- Closes a small servo from below and backs its circuit board. One per servo, 200,000 servos a year.
- Datum: the cover's underside, z = 0, centred on the case, mm.
- The case above seats at z 4 with an outline of 20.15 × 40.55. Its rim has a rebate 0.8 high that starts 0.8 in from the outside.
- Four screws come from below at 15.4 × 35.8: 2 mm thread, heads 3.2 across and 1.2 high, which mustn't stand proud.
- The board is 16.6 wide and runs from y -18.5 to 17.6, underside at z 3.0. Its corners are cut away to 2.4 from the screws' axes. A ribbon under it hangs down to z 1.7.
- At the +y end a rubber relief enters from above: neck 6.4 wide, centred at z 2.35, with flanges 1.6 apart; the case presses it to 2.7 high.
- Field dust, -10 to 60 °C.

This is a shallow tray that the screws clamp, so it needs neither clips nor threads. I mould it in glass-filled PBT, which stays stiff under the screw heads at 60 °C.

The floor is 1.0 mm thick and leaves 0.7 mm under the ribbon. A lip, 0.5 mm thick and 0.8 mm high, stands in the case's rebate with 0.1 mm of side clearance; dust has to turn two corners to get in.

The corner posts have 3.4 mm counterbores, 1.5 mm deep, so the heads lie 0.3 mm below the surface. Round each post a ledge at z 2.9 backs the board's corners. It stays 0.1 mm short of them, so closing the case doesn't bend the board.

The end wall is 1.4 mm thick, inside the relief's 1.6 mm groove. Its notch is 6.4 mm wide and open at the top, so the relief slides in with the lead already through it.

CAD program (CadQuery, mm):

```python
"""Bottom cover."""

from math import radians, tan
import cadquery as cq

CASE_W, CASE_L, CASE_R = 19.8, 40.2, 1.2  # at the upper seam; the draft widens it downward
DRAFT = 0.5
UPPER_SEAM = 24.0
LOWER_SEAM = 4.0
FLARE = (UPPER_SEAM - LOWER_SEAM) * tan(radians(DRAFT))
BASE_R = 0.7
WALL = 1.2
FLOOR_T = 1.0
LIP_H, LIP_W, SKIRT, SEAM_GAP = 0.8, 0.5, 0.8, 0.1  # stepped dust lips at both seams
COVER_WALL = SKIRT + SEAM_GAP + LIP_W
ROOT_R = 0.4
SCREW_PITCH = (15.4, 35.8)  # four case screws from below
SCREW_HEAD_D = 3.2
SCREW_SEAT = 1.5
SCREW_HOLE = 2.2
POST_R = 2.0
DECK_Z = 23.2
DECK_T = 1.2
DECK_UNDER = DECK_Z - DECK_T
END_PLAY = 0.1
MOTOR_L = 18.0
BOARD_T = 1.0
BOARD_NOTCH_R = 2.4
BOARD_Z = DECK_UNDER - MOTOR_L - BOARD_T
NECK_W = 6.4


def level(z):
    return cq.Workplane("XY", origin=(0, 0, z))


def rounded_rect(width, length, r):
    return cq.Sketch().rect(width, length).vertices().fillet(r)


def case_prism(z0, z1, inset, angle=0):
    """The case's outline at z0, set in by inset, drawn to z1 and narrowing by angle."""
    outline = rounded_rect(CASE_W - 2 * inset, CASE_L - 2 * inset, max(CASE_R - inset, 0.3))
    return level(z0).placeSketch(outline).extrude(z1 - z0, taper=angle)


def corner_posts(z0, z1, post_r, angle=0):
    """The four corner posts round the screws, from z0 up to z1, narrowing by angle to post_r at the top."""
    grow = (z1 - z0) * tan(radians(angle))
    side = 4 * post_r + 2 * grow
    return (
        level(z0)
        .rarray(SCREW_PITCH[0] + 2 * post_r, SCREW_PITCH[1] + 2 * post_r, 2, 2)
        .placeSketch(rounded_rect(side, side, post_r + grow))
        .extrude(z1 - z0, taper=angle)
    )


ledge_z = BOARD_Z - END_PLAY
cover = case_prism(LOWER_SEAM, 0, -FLARE, DRAFT).faces("<Z").edges().fillet(BASE_R)

# Lip, tray and the corner ledges under the board
lip = case_prism(LOWER_SEAM, LOWER_SEAM + LIP_H, SKIRT + SEAM_GAP - FLARE)
board_space = case_prism(ledge_z, ledge_z + LOWER_SEAM, COVER_WALL - FLARE).cut(
    corner_posts(ledge_z, ledge_z + LOWER_SEAM, POST_R + 0.1)
)
tray = (
    case_prism(ledge_z, FLOOR_T, COVER_WALL - FLARE, 1)
    .cut(corner_posts(FLOOR_T, ledge_z, BOARD_NOTCH_R + 0.5, 1))
    .faces("<Z")
    .edges()
    .fillet(ROOT_R)
)
cover = cover.union(lip).cut(board_space).cut(tray)

# Notch for the strain relief and seats for the screw heads
notch = (
    level(FLOOR_T)
    .center(0, CASE_L / 2)
    .box(NECK_W, 4 * WALL, LOWER_SEAM + LIP_H, centered=(True, True, False))
)
cover = (
    cover.cut(notch)
    .faces("<Z")
    .workplane(origin=(0, 0, 0))
    .rarray(*SCREW_PITCH, 2, 2)
    .cboreHole(SCREW_HOLE, SCREW_HEAD_D + 0.2, SCREW_SEAT)
)

result = cover
```
